The lifting mast of a warehouse truck needs a cover over its top, to keep hands and dust out. Take the centre of its four fixing holes, at the mast's top face, as datum.

- Holes: M8, tapped, 372 mm to each side and 50 mm ahead and behind. The welded mast may be up to 4 mm too wide or narrow.
- Cover the two lamp brackets, which reach 423 mm to each side, 206 mm ahead and 205 mm down.
- A cabinet roof lies 215 mm down, ahead of the mast. An aerial limits the cover to 310 mm ahead.
- A carriage 640 wide rises inside and passes out through the back. It stops 50 mm below the mast's top.
- A load guard rises past the back, 160 mm behind the datum.
- A domed snap plug closes an 18 mm hole in the cover's top, on the centre line and 74 mm ahead.
- 60 a year.

A tray open at the bottom covers everything asked for, and folds from one blank. I use 3.04 mm mild steel, laser-cut and bent to R4. It measures 870 x 395 and is 210 deep, so its edge just covers the lamp brackets and stays 8 mm above the cabinet roof.

The carriage decides the back. A notch 670 wide, open downwards, leaves 15 mm each side of it. The 45 mm strip left above ends 8 mm over the carriage's highest point, and ties the back corners together.

The four fixing slots are 17 x 11, lying across the truck. An M8 screw can move 4.5 mm each way in them, more than the mast's error needs. Below small bend reliefs, the flanges meet with 0.5 mm gaps, so the corners look closed without welding.

The part in FreeCAD (millimetres):

```python
"""Hood. The brief's datum lies at x = 0, y = MAST_Y, z = -T_SHEET; ahead is toward -y."""

import FreeCAD as App
import Part
from FreeCAD import Vector

T_SHEET = 3.04
T_PLATE = 12.7
R_SHEET = 4
SIDES = (-1, 1)  # left, right
BULKHEAD_Y = 405
MAST_X = 380
CHANNEL_D = 152.4
CHANNEL_T = 15.875
MAST_FRONT = BULKHEAD_Y + T_PLATE
MAST_Y = MAST_FRONT + CHANNEL_D / 2
HOOD_X, HOOD_Y, HOOD_H = 435, (215, 610), 210
HOOD_NOTCH = (335, 45)  # in its back, for the raised carriage: half width, what is left above
HOOD_SCREWS = [(s * (MAST_X - CHANNEL_T / 2), MAST_Y + dy) for s in SIDES for dy in (-50, 50)]
HOOD_SLOT = (17, 11)  # for a mast 4 too wide or narrow
HOOD_PLUG, HOOD_PLUG_AT = (25, 15, 18), (0, 420)  # head, height, hole


def block(x0, x1, y0, y1, z0, z1):
    """A box by its faces."""
    corner = Vector(min(x0, x1), min(y0, y1), min(z0, z1))
    return Part.makeBox(abs(x1 - x0), abs(y1 - y0), abs(z1 - z0), corner)


def bent(points, t, radius, run):
    """A bent sheet, extruded along run: the points run along its outer face, and the sheet lies and bends to their left."""
    near = [Vector(*p) for p in points]
    normal = Vector(run).normalize()
    ways = [(b - a).normalize() for a, b in zip(near, near[1:])]
    lefts = [normal.cross(w) for w in ways]
    shifts = [lefts[0], *[(a + b) * (1 / (1 + a.dot(b))) for a, b in zip(lefts, lefts[1:])], lefts[-1]]
    far = [p + s * t for p, s in zip(near, shifts)]
    sheet = Part.Face(Part.makePolygon(near + far[::-1] + [near[0]])).extrude(run)
    for corners, r in ((near[1:-1], radius + t), (far[1:-1], radius)):
        middles = [p + run * 0.5 for p in corners]
        edges = [e for e in sheet.Edges if any((e.CenterOfMass - m).Length < 0.001 for m in middles)]
        sheet = sheet.makeFillet(r, edges)
    return sheet


def slot(length, width, x, y, depth):
    """A slot along x, from z = 0 down."""
    a, r = (length - width) / 2, width / 2
    outline = Part.Wire([
        Part.LineSegment(Vector(x - a, y - r, 0), Vector(x + a, y - r, 0)).toShape(),
        Part.Arc(Vector(x + a, y - r, 0), Vector(x + a + r, y, 0), Vector(x + a, y + r, 0)).toShape(),
        Part.LineSegment(Vector(x + a, y + r, 0), Vector(x - a, y + r, 0)).toShape(),
        Part.Arc(Vector(x - a, y + r, 0), Vector(x - a - r, y, 0), Vector(x - a, y - r, 0)).toShape(),
    ])
    return Part.Face(outline).extrude(Vector(0, 0, -depth))


(y0, y1), turn, gap = HOOD_Y, R_SHEET + T_SHEET, 0.5

# a tray folded from one blank; its top lies on z = 0
x = HOOD_X - turn - T_SHEET
hood = bent([(-x, y1, -HOOD_H), (-x, y1, 0), (-x, y0, 0), (-x, y0, -HOOD_H)],
            T_SHEET, R_SHEET, Vector(2 * x, 0, 0))
y = y0 + turn + T_SHEET
parts = [bent([(-HOOD_X, y, -HOOD_H), (-HOOD_X, y, 0), (HOOD_X, y, 0), (HOOD_X, y, -HOOD_H)],
              T_SHEET, R_SHEET, Vector(0, y1 - y0 - 2 * (turn + T_SHEET), 0))]
for y in (y0, y1 - T_SHEET):  # below the reliefs the flanges close the corners
    parts.append(block(-HOOD_X, HOOD_X, y, y + T_SHEET, -HOOD_H, -turn - T_SHEET))
for s in SIDES:
    parts.append(block(s * HOOD_X, s * (HOOD_X - T_SHEET), y0 + T_SHEET + gap, y1 - T_SHEET - gap,
                       -HOOD_H, -turn - T_SHEET))
for part in parts:
    hood = hood.fuse(part).removeSplitter()

hood = hood.cut(block(-HOOD_NOTCH[0], HOOD_NOTCH[0], y1 - T_SHEET, y1, -HOOD_H, -HOOD_NOTCH[1]))
for x, y in HOOD_SCREWS:
    hood = hood.cut(slot(*HOOD_SLOT, x, y, T_SHEET))
hood = hood.cut(Part.makeCylinder(HOOD_PLUG[2] / 2, T_SHEET, Vector(*HOOD_PLUG_AT, -T_SHEET)))

result = hood.removeSplitter()
Part.show(result)
```
